- Spacer and stop on the cross axles of a toy gearbox: 4.7 mm across, arms 1.8 mm thick.
- On one shaft, two gears with hubs 7.8 mm long must stand with their middle planes 15.8 mm apart, in a room 32.2 mm long between two walls. End play of 0.4 to 0.8 mm is wanted. The same spacer should fill all the gaps.
- On the other shaft it meets a wall as the end stop of a gear shift. The wall's axle hole has a counterbore 6.2 mm across.
- A gear's teeth on the other shaft pass 7.5 mm from this axis.
- Must hold its place on the axle against a hand's push, and come off by hand.
- 120,000 a year.

The gap between the hubs is 15.8 - 7.8 = 8 mm. Two spacers of 4.0 mm fill it, and one more at each end makes a stack of 31.6 mm, leaving 0.6 mm of play. So one length does every job on these two shafts.

The ends are 7.4 mm across: wider than the 6.2 mm counterbore, so they bear on the wall and do not sink in, and well inside the passing teeth. Between the 1 mm flanges the waist narrows to 6.4 mm, which gives fingernails a hold and takes 0.5 mm off the thick lobes between the arms. The wall is not even: at the waist it is 0.86 mm over the arms' tips and 1.9 mm through the lobes.

The bore is 0.02 mm under the axle. A mould cannot promise that alone over 120,000 parts, so four small ribs stand 0.1 mm into the arms' flats and crush to fit. ABS is stiff enough to hold and soft enough to give. A split mould with two core pins forms it.

The model, in CadQuery:

```python
"""Half bush."""

import math
import cadquery as cq

PITCH = 8.0
GAP = 0.1  # the cutter of each lead-in runs on this much deeper, so that it ends inside the bore
AXLE_D, AXLE_ARM = 4.7, 1.8  # cross axle
AXLE_GRIP = 0.02  # a cross bore is this much narrower than the axle, and has crush ribs that hold if it comes out wide
BITE = 0.1  # a crush rib stands this far into the axle
GRIP_AT, GRIP_H, GRIP_FLANK, GRIP_RAMP = 1.55, 0.3, 0.2, 1.2
CRUSH_RIB = (0.05, 1.2, BITE)
LEAD_IN = 0.3
BUSH_D, BUSH_WAIST, BUSH_FLANGE = 7.4, 6.4, 1.0
HALF_BUSH_L = PITCH / 2


def turned(*points):
    """A solid of revolution about Z through (radius, z) points."""
    return cq.Workplane("XZ").polyline(points).close().revolve(360, (0, 0, 0), (0, 1, 0))


def cross(z, arm=AXLE_ARM, span=AXLE_D):
    """The outline of a cross axle at height z."""
    a, r = arm / 2, span / 2
    b = math.sqrt(r**2 - a**2)
    return (
        cq.Workplane("XY", origin=(0, 0, z))
        .moveTo(b, -a)
        .threePointArc((r, 0), (b, a))
        .lineTo(a, a)
        .lineTo(a, b)
        .threePointArc((0, r), (-a, b))
        .lineTo(-a, a)
        .lineTo(-b, a)
        .threePointArc((-r, 0), (-b, -a))
        .lineTo(-a, -a)
        .lineTo(-a, -b)
        .threePointArc((0, -r), (a, -b))
        .lineTo(a, -a)
        .close()
    )


def grips(wide, long, bite):
    """Four ramped ribs on the flats of the arms that lie along X."""
    foot_w, foot_l = wide + 2 * GRIP_FLANK, long + 2 * GRIP_RAMP
    y = bite - (AXLE_ARM + GRIP_H) / 2
    ribs = (
        cq.Workplane("XY")
        .pushPoints([(-GRIP_AT, y), (GRIP_AT, y)])
        .wedge(foot_w, GRIP_H, foot_l, GRIP_FLANK, GRIP_RAMP, foot_w - GRIP_FLANK, foot_l - GRIP_RAMP)
    )
    return ribs.union(ribs.mirror("XZ"))


def cross_bore(length, fit=-AXLE_GRIP, grip=CRUSH_RIB):
    """The bore for a cross axle, along Z about the origin, with a lead-in at each mouth and ribs that grip."""
    bore = cross(-length / 2, AXLE_ARM + fit, AXLE_D + fit).extrude(length)
    grow = fit + 2 * LEAD_IN
    lead_in = cross(-length / 2, AXLE_ARM + grow, AXLE_D + grow).extrude(LEAD_IN + GAP, taper=45)
    return bore.union(lead_in).union(lead_in.mirror("XY")).cut(grips(*grip))


length = HALF_BUSH_L

half = [(BUSH_WAIST / 2, length / 2 - BUSH_FLANGE - LEAD_IN), (BUSH_D / 2, length / 2 - BUSH_FLANGE), (BUSH_D / 2, length / 2), (0, length / 2)]

result = turned(*half, *[(r, -z) for r, z in reversed(half)]).cut(cross_bore(length))
```
